- Needed: 1,000,000 a year.
- Job: backs two filter membranes, drains them, and hangs a sample vessel in a collecting tube. Datum: the vessel's shoulder, z = 0.
- Vessel: a flat chamber hangs below it to z = −20, 6.4 × 23.6 mm at the top. Broad faces close 3° each, ends 0.6°. Each broad face carries a 0.25 mm membrane, to be squeezed to 0.17 mm, exposed from z = −1.8 to −18.
- The shoulder has two grooves, 13.3 × 1.45 mm at the mouth and 1.05 mm deep, outer flanks 5.3 mm from centre at the mouth. Their flanks close 10° each with depth. The chamber's ends have notches 2.3 mm wide and 0.35 mm deep, lower face at z = −19.25.
- Tube: rim at z = −2.5, 28.8 mm outside, bore 26.6 mm narrowing 0.5° a side. Pull-off 5 to 30 N.
- Air must rise from tube to shoulder.
- Loads: 20 bar at the chamber's bottom, 480 N per membrane, 1,550 N into the rim.
- Water, 70% ethanol.

Pressure on the membranes rules this part. Two 2 mm plates back them, each braced to an outer ring by three webs. The longest free span is 6.8 mm. With 1.32 mm left behind a groove, 20 bar gives 2 × 6.8² / (2 × 1.32²) = 27 MPa, under half of polycarbonate's yield.

Eleven grooves at 1.8 mm pitch drain each membrane. They begin at the exposed area's top edge and deepen downward, because the plates lean 3° while the mould draws straight. Between the grooves, ten bars tie the plates' feet together and carry the chamber. Keys on top hold the plates to the shoulder.

Slits free a 1 mm thick spring arm in each end wall, whose barb snaps 0.3 mm into the chamber's notch.

A 2.5 mm flange rests on the tube's rim. Four outside ribs grip the bore with 0.3 mm interference at the top and 0.2 mm at the foot, so the tube can't rock. The hollows between the webs pass air and keep the moulding's walls even.

The model, in build123d:

```python
"""Sleeve."""

from math import radians, tan
from build123d import *

BARREL_D = 28.8
DRAFT = tan(radians(0.6))
LEAD_L = 0.5
TUBE_L = 67
TUBE_WALL = 1.1
TUBE_DRAFT = tan(radians(0.5))
CHAMBER_H, CHAMBER_T, CHAMBER_W = 20, 6.4, 23.6
TAPER = 3  # degrees a side, shared with the sleeve
WINDOW_TOP = -1.8
MEMBRANE_T = 0.25
SQUEEZE = 0.08  # the sleeve's wedge clamps the border
SLEEVE_D, RING_H, FLANGE_H = 25.8, 20.3, 2.5
RING_T, PLATE_T, WEB_T, WEB_ANGLE, HOLLOW_R = 1.3, 2, 1.3, 33, 0.6  # three webs brace each plate against the ring
END_PLAY, SLOT_R = 0.06, 0.3  # close at the chamber's narrow ends, whose posts lean on the sleeve in the spin
OVAL_D = 26.6  # front to back, where four ribs spring the tube oval; its sides move in toward the narrower SLEEVE_D
GRIP_X, GRIP_W, GRIP_LEAD = 6.5, 0.7, 1.5
TOP_GRIP, FOOT_GRIP = 0.3, 0.2  # the ribs bear at both ends, so that the tube can't rock
KEY_X = 5.3
KEY_W = 1.3
KEY_L = 13
KEY_H = 0.9
KEY_LEAN = 10
TIE_T = 1.2  # bars between the drains tie the plates' feet together and carry the chamber's foot
GROOVES, GROOVE_PITCH, GROOVE_W = 11, 1.8, 0.5  # drains behind each membrane
ARM_ROOT, ARM_W, ARM_T, SLIT_W, SLIT_R = -14, 2, 1, 1.1, 0.45  # a spring arm in each end wall
BARB_LOW = -19.1
BARB_H = 1.2
BARB_DEPTH = 0.3
SLEEVE_H = CHAMBER_H + TIE_T
BODY_Z = TUBE_L + FLANGE_H
HANGING = (Align.CENTER, Align.CENTER, Align.MAX)


def tube_r(z):
    """Radius inside the tube; z = 0 is its tip."""
    return BARREL_D / 2 - TUBE_WALL + (z - TUBE_L) * TUBE_DRAFT


def frame_x(z):
    """Half thickness of the chamber, over its window frames."""
    return CHAMBER_T / 2 + z * tan(radians(TAPER))


def plate_x(z):
    """Half gap between the sleeve's backing plates."""
    return frame_x(z) + MEMBRANE_T - SQUEEZE


def end_y(z):
    """Half width of the chamber, over its narrow ends."""
    return CHAMBER_W / 2 + z * DRAFT


def mirrored(*half):
    """The corners of a symmetric outline, from those of its right half."""
    return [*half, *((-u, v) for u, v in reversed(half))]


def make_keys(play=0):
    """The two keys on the sleeve, or with play their grooves in the body; the outer flanks bear."""
    with BuildPart() as keys:
        with BuildSketch():
            with PolarLocations(KEY_X, 2):
                RectangleRounded(KEY_W + play, KEY_L + 2 * play, SLOT_R, align=(Align.MAX, Align.CENTER))
        extrude(amount=KEY_H + play, taper=KEY_LEAN)
    return keys.part


def make_barbs(play=0):
    """The sleeve's two barbs, or with play their notches in the body: a square catch below, a ramp above."""
    low, high = BARB_LOW - play, BARB_LOW + BARB_H + play
    tip, root = end_y(BARB_LOW) - BARB_DEPTH - play / 3, end_y(high) + END_PLAY
    with BuildPart() as barbs:
        with BuildSketch(Plane.YZ):
            Polygon((tip, low), (root, low), (root, high), (tip, BARB_LOW + LEAD_L + play), align=None)
            mirror(about=Plane.YZ)
        extrude(amount=ARM_W / 2 + play, both=True)
    return barbs.part


def make_sleeve_hollows():
    """The eight hollows between ring, plates and webs; they open toward the tube."""
    low = -SLEEVE_H
    ring_r = SLEEVE_D / 2 + low * DRAFT - RING_T
    with BuildPart() as hollows:
        Cone(ring_r, ring_r + low * DRAFT, SLEEVE_H, align=HANGING)
        with BuildSketch(Plane.XZ):
            Polygon(*mirrored((plate_x(low) + PLATE_T, low), (plate_x(0) + PLATE_T, 0)), align=None)
        extrude(amount=SLEEVE_D, both=True, mode=Mode.SUBTRACT)
        with BuildSketch(*(Plane.YZ.rotated((0, 0, angle)) for angle in (-WEB_ANGLE, 0, WEB_ANGLE))):
            Polygon(*mirrored((WEB_T / 2, low), (WEB_T / 2 - low * DRAFT, 0)), align=None)
        extrude(amount=SLEEVE_D, both=True, mode=Mode.SUBTRACT)
        fillet(hollows.edges().filter_by(lambda e: e.bounding_box().size.Z > SLEEVE_H / 2), HOLLOW_R)
    return hollows.part


def make_sleeve_slot():
    """The slot for chamber and membranes, with the drain grooves, which run out below the upper seal."""
    with BuildPart() as slot:
        for z in (-SLEEVE_H, 0):
            with BuildSketch(Plane.XY.offset(z)):
                RectangleRounded(2 * plate_x(z), 2 * (end_y(z) + END_PLAY), SLOT_R)
        loft(ruled=True)
        add(make_barbs(), mode=Mode.SUBTRACT)
        # A floor stays standing, which the grooves cut into tie bars
        with BuildSketch(Plane.XZ):
            Polygon(*mirrored((plate_x(-SLEEVE_H) + SLOT_R, -SLEEVE_H), (plate_x(-CHAMBER_H) + SLOT_R, SLOT_R - CHAMBER_H)), align=None)
            with Locations((0, -CHAMBER_H)):
                RectangleRounded(2 * plate_x(-CHAMBER_H), TIE_T, SLOT_R, align=(Align.CENTER, Align.MIN), mode=Mode.SUBTRACT)
        extrude(amount=(GROOVES - 1) * GROOVE_PITCH / 2, both=True, mode=Mode.SUBTRACT)
        with BuildPart(mode=Mode.PRIVATE) as groove:
            for z in (-SLEEVE_H, 0):
                with BuildSketch(Plane.XY.offset(z)):
                    Rectangle(2 * (plate_x(WINDOW_TOP) + (z - WINDOW_TOP) * DRAFT), GROOVE_W + 2 * (z + SLEEVE_H) * DRAFT)
            loft(ruled=True)
        with GridLocations(0, GROOVE_PITCH, 1, GROOVES):
            add(groove.part)
    return slot.part


def make_arm_reliefs():
    """What frees the two spring arms: a slit on each side, and a flat behind."""
    low, face = -SLEEVE_H, end_y(-SLEEVE_H) + END_PLAY
    middle, lean = (ARM_W + SLIT_W) / 2, (ARM_ROOT - low) * DRAFT
    with BuildPart() as reliefs:
        with BuildSketch(Plane.XZ.offset(face - SLOT_R)) as slits:
            with Locations((-middle, 0), (middle, 0)):
                Polygon(*mirrored((SLIT_W / 2, low), (SLIT_W / 2 - lean, ARM_ROOT)), align=None)
            fillet(slits.vertices().group_by(Axis.Y)[-1], SLIT_R)
        extrude(amount=BARREL_D / 2 - face)
        with BuildSketch(Plane.YZ):
            Polygon((-face - ARM_T - lean, ARM_ROOT - SLIT_R), (-face - ARM_T, low), (-BARREL_D / 2, low),
                    (-BARREL_D / 2, ARM_ROOT + ARM_T), align=None)
        extrude(amount=middle, both=True)
        mirror(about=Plane.XZ)
    return reliefs.part


grip_low = GRIP_LEAD - RING_H
with BuildPart() as sleeve:
    # Oval ring and ribs
    for z in (-SLEEVE_H, 0):
        with BuildSketch(Plane.XY.offset(z)):
            Ellipse(SLEEVE_D / 2 + z * DRAFT, OVAL_D / 2 + z * DRAFT)
    loft(ruled=True)
    with BuildSketch(Plane.XZ):
        with Locations((-GRIP_X, 0), (GRIP_X, 0)):
            Polygon(*mirrored((GRIP_W / 2, -RING_H), (GRIP_W / 2 + RING_H * DRAFT, 0)), align=None)
    extrude(amount=BARREL_D / 2, both=True)
    # The ribs' crests, the lead-in, and an underside that falls to the drains
    with BuildSketch(Plane.XZ):
        Polygon((0, -SLEEVE_H), (GROOVES * GROOVE_PITCH / 2, -SLEEVE_H), (SLEEVE_D / 2 - SLEEVE_H * DRAFT, -RING_H),
                (tube_r(BODY_Z + grip_low) + FOOT_GRIP / 2, grip_low), (tube_r(TUBE_L) + TOP_GRIP / 2, -FLANGE_H),
                (0, -FLANGE_H), align=None)
    revolve(axis=Axis.Z, mode=Mode.INTERSECT)
    # Flange
    Cone(BARREL_D / 2 - FLANGE_H * DRAFT, BARREL_D / 2, FLANGE_H, align=HANGING)
    for cut in (make_sleeve_hollows(), make_sleeve_slot(), make_arm_reliefs()):
        add(cut, mode=Mode.SUBTRACT)
    add(make_keys())

result = sleeve.part
```
